- Closes a hand opening in the side of a welding arm's hollow upper arm, where a fitter reaches the cables.
- The opening is 70 x 96 mm with 10 mm corners, in a flat cast face with an 8 mm wall. Datum: the opening's centre and that face.
- The flat round the opening extends at least 25 mm on every side.
- When the arm swings, a cast body passes 8 mm from the face. Both are raw castings, so leave at least 2 mm for their scatter.
- No load but its own weight at arm speed, up to 190° a second. Every gram rides on the shoulder.
- Keeps out spatter and dust. Needed: 80 a year.

The 8 mm gap settles the thickness. With 2 mm kept for casting scatter, 6 mm remains; I take 5 mm plate and sink the screw heads flush, so 3 mm stays free.

Aluminium 6061-T6 keeps the mass on the shoulder low: 104 x 130 x 5 mm is about 0.18 kg, a third of the same piece in steel.

The plate overlaps the opening by 17 mm all round. That leaves room for four M4 screws at 88 x 114 mm, each 8 mm from the edges and outside the opening, so their threads sit in the full 8 mm wall. At 5 mm the plate also stays flat between four screws.

It is a flat blank with 4 mm corners: laser cut, drilled and countersunk in a jig, tumbled and painted.

The model, in CadQuery:

```python
"""Arm panel."""

import cadquery as cq

PANEL = (104, 130, 5)
PANEL_HOLES = (88, 114)
M4_CLEAR = 4.5
SUNK_HEAD = 2.24  # ISO 10642: head over thread diameter

panel = (
    cq.Workplane("XY")
    .box(*PANEL, centered=(True, True, False))
    .edges("|Z")
    .fillet(4)
    .faces(">Z")
    .workplane(origin=(0, 0, PANEL[2]))
    .rarray(*PANEL_HOLES, 2, 2)
    .cskHole(M4_CLEAR, SUNK_HEAD * 4, 90)
)

result = panel
```
